- A lay shaft in a microscope's fine-focus gearing. It takes the motion from one wheel fixed on it and passes it, slowed, to a second wheel beside it.
- Datum: the outer face of a brass gear carrier, with a 4.1 mm reamed hole 8 mm deep, right through into a recess behind.
- Driven wheel: 50 teeth, module 0.4, 20°, profile shift −0.3, from 2.7 to 4.7 mm, at a centre distance of 12.4 mm. Ratio 50 to 12.
- Wheel to be carried: 4 mm bore, 2 mm thick, in mesh with teeth that reach from 4.9 to 7.6 mm. It must clear the driven wheel.
- A knob's inner face at 12.5 mm closes the space.
- Tooth force: 330 N mm at the train's output x (12 / 50)² / 10 mm = 1.9 N.
- Greased, 5 to 40 °C; 2,000 a year.

Arbor and teeth are one piece of free-cutting steel, turned and then hobbed, so nothing can slip between them. Blackening adds hardly any thickness to the fits.

Twelve teeth of standard form would be undercut at 20°. A profile shift of +0.3 avoids that, and the wheel's −0.3 keeps the centres at 12.4 mm. It also brings the root to 4.04 mm, just above the 4.03 mm arbor, so the hob runs out freely at both ends.

The same 4.03 mm gives 0.07 mm of play in the carrier and a 0.03 mm press in the wheel.

The teeth are 5 mm long, though the driven wheel is only 2 mm thick. Their inner end is the shoulder on the carrier; their outer end seats the pressed wheel 0.4 mm clear of the driven one. The outer arbor stops 0.2 mm short of the knob, which keeps the shaft in.

Tooth stress is 1.9 / (2 x 0.4 x 0.3) = 8 MPa.

The part in FreeCAD (millimetres):

```python
"""First lay pinion.

The carrier's outer face is at z = 63, and +z points to the knob.
The shoulder is drawn 0.1 clear of that face, as end play.
"""

import FreeCAD as App
import Part
from FreeCAD import Vector
from math import acos, cos, degrees, pi, radians, sin, tan

MODULE, SMALL_TEETH, SHIFT, BACKLASH = 0.4, 12, 0.3, 0.04
UP = Vector(0, 0, 1)
SIDES = (-1, 1)


def polar(r, angle):
    return (r * cos(radians(angle)), r * sin(radians(angle)))


def tip_d(count, shift=0):
    return MODULE * (count + 2 + 2 * shift)


def geared(blank, count, start, end, shift=0):
    """A turned blank with involute teeth from start to end; a tooth points along +x."""
    pressure, pitch_r = radians(20), MODULE * count / 2
    base, root, tip = pitch_r * cos(pressure), pitch_r + MODULE * (shift - 1.25), tip_d(count, shift) / 2 + 0.03
    involute = lambda a: tan(a) - a
    tooth = (MODULE * (pi / 2 + 2 * shift * tan(pressure)) - BACKLASH) / (2 * pitch_r) + involute(pressure)
    flank = [polar(r, degrees(pi / count - tooth + involute(acos(min(base / r, 1))))) for r in (root, (root + tip) / 2, tip)]
    a, b = [[Vector(x, s * y, start) for x, y in flank] for s in SIDES]
    peak = Vector(tip + 0.3, 0, start)
    wire = Part.Wire([
        Part.Arc(*a).toShape(),
        Part.LineSegment(a[2], peak).toShape(),
        Part.LineSegment(peak, b[2]).toShape(),
        Part.Arc(b[2], b[1], b[0]).toShape(),
        Part.LineSegment(b[0], a[0]).toShape(),
    ])
    gap = Part.Face(wire).extrude(UP * (end - start))
    gaps = [gap.rotated(Vector(), UP, (180 + 360 * i) / count) for i in range(count)]
    # the blank's seam lies in a gap, so that every tooth tip is one face
    return blank.rotated(Vector(), UP, 180 / count).cut(gaps)


SMALL_D, ARBOR_D = tip_d(SMALL_TEETH, SHIFT), 4.03

arbor = Part.makeCylinder(ARBOR_D / 2, 75.3 - 55, Vector(0, 0, 55))
head = Part.makeCylinder(SMALL_D / 2, 68.1 - 63.1, Vector(0, 0, 63.1))
blank = arbor.fuse(head).removeSplitter()

result = geared(blank, SMALL_TEETH, 63.1, 68.1, SHIFT)
Part.show(result)
```
